The pan closes the bottom of a generator diesel and holds its oil. Take the middle of the crankcase's lower face as zero, x lengthwise, depths downward, in mm.

- Joint face 460 × 256, with an opening of 408 × 194.
- M8 threads at x = ±53 and ±159, y = ±115, and at x = ±220, y = 0 and ±70.
- A suction strainer, 34 in diameter, lies from x = -10 to 72 at y = 45, its underside 85 deep. Its pipe comes down at x = 190, y = 45.
- The dipstick's tip hangs 56 deep at (159, 41).
- A separate drain boss, 28 across with an M14 thread, needs a flat place low on the -y side.
- At least 6 litres below the joint.
- The set's frame leaves 120 below the joint.
- Hot oil, vibration, outdoor use; 3,000 a year.

A tray this deep, without seams to leak, suits deep drawing: 1.52 mm DC01 sheet, drawn from a laser-cut blank, then trimmed, pierced and painted. Drawing asks for generous radii: 40 mm at the upright corners and 22 mm round the floor. At a sharp edge the sheet could split, so the edges where the trough meets the floor and the beads meet the walls have a radius of 3 mm on the outer skin. The floor's 22 mm radius runs on down the trough's upright corners, which leaves no sharp edge there either.

The walls stand at ±206 and ±98 mm, in line with the crankcase's opening. That leaves the bolt heads clear of the flange's 5 mm bend.

The floor is 96 mm down, about 9 mm under the strainer. Roughly 409 × 193 × 94 mm, less the corners, holds about 7 litres. A 72 mm wide trough across the middle goes down to 108 mm, inside the 120 mm allowed. Its width leaves a flat place for the drain boss between the rounded corners. Twelve upright beads, 4 mm deep, stiffen the flat walls.

The 16 mm drain hole is 84 mm down in the trough's end wall. Its lower edge is about 2 mm above the main floor and 14 mm above the trough's, so some oil stays behind at a change: about 0.45 litre, as the boss's thread stands a little higher still. With the hole 8 mm higher it would be about a litre, which is too much. There is hardly room to go lower: the trough's end wall is flat down to 100 mm, and the boss ends at 98 mm.

CAD program (CadQuery, mm):

```python
"""Oil pan. z = 0 is the crankshaft's axis, 122 above the joint face; x and y start from the middle of that face."""

import cadquery as cq

SIDES = (-1, 1)


def block(x, y, r, bottom, top):
    """An upright block that reaches x and y to either side of the centre, with its corners rounded by r."""
    return (
        cq.Workplane("XY", origin=(0, 0, bottom))
        .rect(2 * x, 2 * y)
        .extrude(top - bottom)
        .edges("|Z")
        .fillet(r)
    )


CRANK_HEIGHT = 230
PITCH = 106
CYLINDERS = [PITCH * (1.5 - i) for i in range(4)]  # number 1 is at the fan end
END = 230
HALF_WIDTH = 128
SUMP = -122
PAN_BOLTS = [(x, s * 115) for x in CYLINDERS for s in SIDES] + [(s * 220, y) for s in SIDES for y in (-70, 0, 70)]
PAN_SHEET, PAN_HALF, PAN_FLOOR, DRAIN_Z = 1.52, (206, 98), -218, -206


def pan_form(inward):
    """What lies within the pan's outer skin (inward = 0) or its inner skin, up to the flange."""
    (x, y), top = PAN_HALF, SUMP - PAN_SHEET + inward
    trough = (
        cq.Workplane("XY", origin=(0, 0, inward - CRANK_HEIGHT))
        .rect(2 * (36 - inward), 2 * (y - inward))
        .extrude(top - 30 - inward + CRANK_HEIGHT)
    )
    # the two edges where the trough leaves the floor
    trough_edges = cq.selectors.BoxSelector((-40, -1, PAN_FLOOR - 1), (40, 1, PAN_FLOOR + 3))
    form = (
        block(x - inward, y - inward, 40 - inward, PAN_FLOOR + inward, top)
        .union(trough)
        .edges(trough_edges)
        .fillet(3 + inward)
        .faces("<X or >X")
        .edges("<Z")
        .fillet(22 - inward)  # follows the floor's edge, and turns down the trough's upright corners
        .faces("<Z")
        .edges()
        .fillet(8 - inward)
    )

    beads = [(u, s * (y + 11)) for u in (-140, -70, 70, 140) for s in SIDES] + [(s * (x + 11), v) for v in (-32, 32) for s in SIDES]
    bead_plane = cq.Workplane("XY", origin=(0, 0, top - inward - 24))
    grooves = (
        bead_plane.pushPoints(beads)
        .circle(15 + inward)
        .extrude(-90)
        .union(bead_plane.pushPoints(beads).sphere(15 + inward, combine=False))
    )

    flange = (
        cq.Workplane("XY", origin=(0, 0, top))
        .rect(2 * (END + 10), 2 * (HALF_WIDTH + 10))
        .extrude(SUMP + 10 - top)
    )
    # the beads' upright edges, found by their middle; the fillet follows them all round each bead
    middle = (top - inward - 24 + PAN_FLOOR + 22) / 2
    bead_edges = cq.selectors.BoxSelector((-END, -HALF_WIDTH, middle - 1), (END, HALF_WIDTH, middle + 1))
    return (
        form.cut(grooves)
        .edges(bead_edges)
        .fillet(3 - inward)
        .union(flange)
        .edges(cq.selectors.BoxSelector((-END, -HALF_WIDTH, top - 0.01), (END, HALF_WIDTH, top + 0.01)))
        .fillet(5 + inward)
    )


outline = block(END - 0.5, HALF_WIDTH - 0.5, 9.5, -CRANK_HEIGHT - 1, SUMP)
bolt_holes = cq.Workplane("XY", origin=(0, 0, SUMP)).pushPoints(PAN_BOLTS).circle(9 / 2).extrude(-3)
drain_hole = cq.Workplane("XZ", origin=(0, -PAN_HALF[1] - 1, DRAIN_Z)).circle(16 / 2).extrude(-4)

pan = (
    pan_form(0)
    .cut(pan_form(PAN_SHEET))
    .intersect(outline)
    .cut(bolt_holes)
    .cut(drain_hole)
)

result = pan
```
